This block holds 16 dental burs upright in a milling machine's tool magazine. It is a wear part; 5,000 are needed a year.

Datum: the centre of the magazine's opening, at its top surface.

- Opening: 41.4 ±0.05 mm square, R4.7 corners, plain upright walls. The block enters from below.
- A holder closes the opening 10.2 mm below the datum and leaves room for the burs. Nothing stops the block from above.
- Tool positions: 4 x 4 at 10 mm pitch, centred on the datum. After fitting, the machine drills each one through from above at 2.8 mm.
- Bur shanks: 3 mm h6, plain. Pull-out force 2 to 12 N each, without lifting the block.
- Pressing in by hand: 150 N at most.
- Top flush within 0.3 mm and closed to chips between the tools.
- Coolant with additives, abrasive dust, 10 to 60 °C.

The shank is 0.2 mm larger than its hole, so the block itself has to be the spring. It is compression moulded in nitrile rubber of 70 Shore A, which resists oily coolant.

Gripping a shank over the full 10 mm would pull too hard when dry. Sockets 5 mm deep, 4.7 mm wide at the mouth, leave a 5 mm collar after drilling. Their floors are closed, so the drill starts in solid rubber; the 2.2 mm pilot in each floor is narrower than the drill.

The side is 42 mm, which leaves 0.3 mm of interference at the loosest fit with ±0.25 mm on the moulding. The rim is parallel for 8 mm, because draft would use up that interference. A 2 mm taper leads it in.

A solid block would be too stiff to press in by thumb, so 24 slots relieve it. They leave 7.5 mm tubes joined by 1.8 mm ribs, and a 1.5 mm skin closes them on top against chips. Blades with 1 degree of draft and pins with 2 degrees release from the open face.

The model, in build123d:

```python
"""Insert, upside down: the open face lies on z = 0, the closed face, on top once fitted, at z = -10."""

from math import radians, sqrt, tan
from build123d import *

SIDE = 42  # +-0.25, ISO 3302-1 M1
CORNER_R = 5
THICKNESS = 10
LEAD_IN = 2  # length of the chamfer round the closed face
LEAD_IN_ANGLE = 15
COUNT = 4  # in a row
PITCH = 10
SPAN = (COUNT - 1) * PITCH
TUBE_D = 7.5
RING_H = 0.1  # each tube ends on its core pin's shoulder, just proud of the face
MOUTH_D = 4.7
BORE_DEPTH = 5
PILOT_D = 2.2
PILOT_DEPTH = 6
SOCKET_DRAFT = 2
RIM = 2.1  # wall at the end of an edge slot
RIB = 1.8  # diagonal ribs from tube to tube
WEB = 7.3  # ties an outer tube to the rim
SLOT_R = 0.5
SLOT_END_R = 0.8  # corners at the rim
SLOT_DRAFT = 1
SKIN = 1.5  # closes the slots
FLOOR_R = 0.25  # at the foot of slots and sockets


def reach(corner):
    """How far a corner lies from the middle, toward the nearest side."""
    return max(abs(corner.X), abs(corner.Y))


def block():
    """The outer body: a parallel rim, then the lead-in."""
    with BuildPart() as body:
        with BuildSketch():
            RectangleRounded(SIDE, SIDE, CORNER_R)
        extrude(amount=LEAD_IN - THICKNESS)
        extrude(body.faces().sort_by(Axis.Z)[0], amount=LEAD_IN, taper=LEAD_IN_ANGLE)
    return body.part


def socket():
    """The room of one socket: a bore, a flat step and a blind pilot."""
    slope = tan(radians(SOCKET_DRAFT))
    with BuildPart() as room:
        with BuildSketch(Plane.XZ) as half:
            Polygon(
                (0, RING_H),
                (0, -PILOT_DEPTH),
                (PILOT_D / 2 - slope * (PILOT_DEPTH - BORE_DEPTH), -PILOT_DEPTH),
                (PILOT_D / 2, -BORE_DEPTH),
                (MOUTH_D / 2 - slope * (BORE_DEPTH + RING_H), -BORE_DEPTH),
                (MOUTH_D / 2, RING_H),
                align=None,
            )
            fillet([level.sort_by(Axis.X)[-1] for level in half.vertices().group_by(Axis.Y)[:2]], FLOOR_R)
        revolve(axis=Axis.Z)
    return room.part


centres = GridLocations(PITCH, PITCH, COUNT, COUNT).locations
body, socket_room = block(), socket()
with BuildPart() as insert:
    add(body)

    # Relief slots: what tubes, rib crosses, webs and corner blocks leave free inside the rim
    with BuildSketch() as slots:
        RectangleRounded(SIDE - 2 * RIM, SIDE - 2 * RIM, CORNER_R - RIM)
        with Locations(centres):
            Circle(TUBE_D / 2, mode=Mode.SUBTRACT)
        with GridLocations(PITCH, PITCH, COUNT - 1, COUNT - 1):
            for angle in (45, -45):
                Rectangle(PITCH * sqrt(2), RIB, rotation=angle, mode=Mode.SUBTRACT)
        with PolarLocations(SPAN / 2, 4), GridLocations(0, PITCH, 1, COUNT):
            Rectangle(PITCH, WEB, align=(Align.MIN, Align.CENTER), mode=Mode.SUBTRACT)
        with GridLocations(SPAN, SPAN, 2, 2):
            Rectangle(WEB, WEB, mode=Mode.SUBTRACT)
        fillet(slots.vertices().filter_by(lambda v: reach(v) < SIDE / 2 - RIM - SLOT_END_R), SLOT_R)
        fillet(slots.vertices().group_by(reach)[-1], SLOT_END_R)
    extrude(amount=SKIN - THICKNESS, taper=SLOT_DRAFT, mode=Mode.SUBTRACT)
    fillet(insert.edges(Select.LAST).group_by(Axis.Z)[0], FLOOR_R)

    # Mouth rings
    with BuildSketch(), Locations(centres):
        Circle(TUBE_D / 2)
    extrude(amount=RING_H)

    # Stepped, blind sockets
    with Locations(centres):
        add(socket_room, mode=Mode.SUBTRACT)

result = insert.part
```
